- Closes the front of a drone's battery box and stops the battery there. Datum: the tray's front edge, mid-width, underside of the floor.
- The tray is a U of sheet, 171 mm wide outside and 120 mm high. Each side wall has M3 clinch nuts 9 mm behind the edge, 22 and 98 mm up, reached from outside.
- The battery, 5 kg, has its front face 29 mm behind the edge. A foam block, 31 mm thick and 100 × 40 mm, is stuck inside the panel and should be lightly squeezed.
- A 3 g stop throws the battery forward with 147 N.
- Cooling air must pass.
- 300 a year.

This wants to be a shallow cap over the tray's end: one blank of 1.5 mm 5052, cut by laser, with a lap bent back on each side.

The laps stand 171.2 mm apart inside, so the panel slips over the tray with 0.1 mm on either side. They reach 20 mm back, and each has two 3.4 mm holes over the tray's nuts. The battery's push then loads four screws across their shanks, by 37 N each, and doesn't pull on them.

The panel's inner face lies 1.5 mm ahead of the tray's edge. That leaves 30.5 mm for the 31 mm foam, a squeeze of 0.5 mm.

Slots 7 mm wide, slanted by 45 degrees, let air through and leave bars of 7 mm between them. The laser cuts them with the outline, so they need no extra set-up.

The part in CadQuery (millimetres):

```python
"""End panel. Wraps round the tray's front end.
Drawn lying on its front face, laps up: z points back along the tray, and y points up it.
The origin is the middle of the front face, 3 mm ahead of the tray's edge and 60 mm above the underside of its floor."""

import math
import cadquery as cq


def sin(degrees):
    return math.sin(math.radians(degrees))


def cos(degrees):
    return math.cos(math.radians(degrees))


def polar(radius, degrees):
    return radius * cos(degrees), radius * sin(degrees)


CLEAR = {3: 3.4, 4: 4.5, 5: 5.5, 6: 6.6}
BOX_W = 171
BOX_H = 120
BOX_T = 1.5
PANEL_LAP = 20
PANEL_Y, PANEL_SCREW_Y, PANEL_SCREW_Z = 135, 123, (22, 98)
BOX_SLOT, BOX_SLOT_PITCH, BOX_SLOT_L, BOX_SLOT_STEP, BOX_SLOT_ANGLE = 7, 14, 38, 44, 45


def slanted_slots(wide, high, angle):
    """Staggered rows of slanted slots that fill a field, cut short at its border."""
    reach, (c, s) = (wide / 2 - BOX_SLOT / 2, high / 2 - BOX_SLOT / 2), polar(1, angle)
    field = cq.Workplane("XY")
    for row in range(-12, 13):
        x, y = -s * row * BOX_SLOT_PITCH, c * row * BOX_SLOT_PITCH
        spans = [sorted(((-r - p) / w, (r - p) / w)) for r, p, w in zip(reach, (x, y), (c, s))]
        for k in range(-5, 6):
            middle, half = (k + row % 2 / 2) * BOX_SLOT_STEP, (BOX_SLOT_L - BOX_SLOT) / 2
            a, b = max(middle - half, spans[0][0], spans[1][0]), min(middle + half, spans[0][1], spans[1][1])
            if b - a > 4:
                field = field.moveTo(x + c * (a + b) / 2, y + s * (a + b) / 2).slot2D(b - a + BOX_SLOT, BOX_SLOT, angle)
    return field


PANEL_FLAT = BOX_W / 2 + 0.1 - BOX_T

t = BOX_T
inside = (
    cq.Workplane("XY", origin=(0, 0, t))
    .box(2 * (PANEL_FLAT + t), BOX_H, PANEL_LAP, centered=(True, True, False))
    .edges("|Y and <Z")
    .fillet(t)
)
slots = slanted_slots(2 * PANEL_FLAT - 10, BOX_H - 12, BOX_SLOT_ANGLE).extrude(t)
screws = (
    cq.Workplane("YZ")
    .pushPoints([(z - BOX_H / 2, PANEL_Y - PANEL_SCREW_Y) for z in PANEL_SCREW_Z])
    .circle(CLEAR[3] / 2)
    .extrude(BOX_W, both=True)
)

panel = (
    cq.Workplane("XY")
    .box(2 * (PANEL_FLAT + 2 * t), BOX_H, PANEL_LAP, centered=(True, True, False))
    .edges("|Y and <Z")
    .fillet(2 * t)
    .cut(inside)
    .faces(">Z")
    .edges("|X")
    .fillet(3)
    .cut(slots)
    .cut(screws)
)

result = panel
```
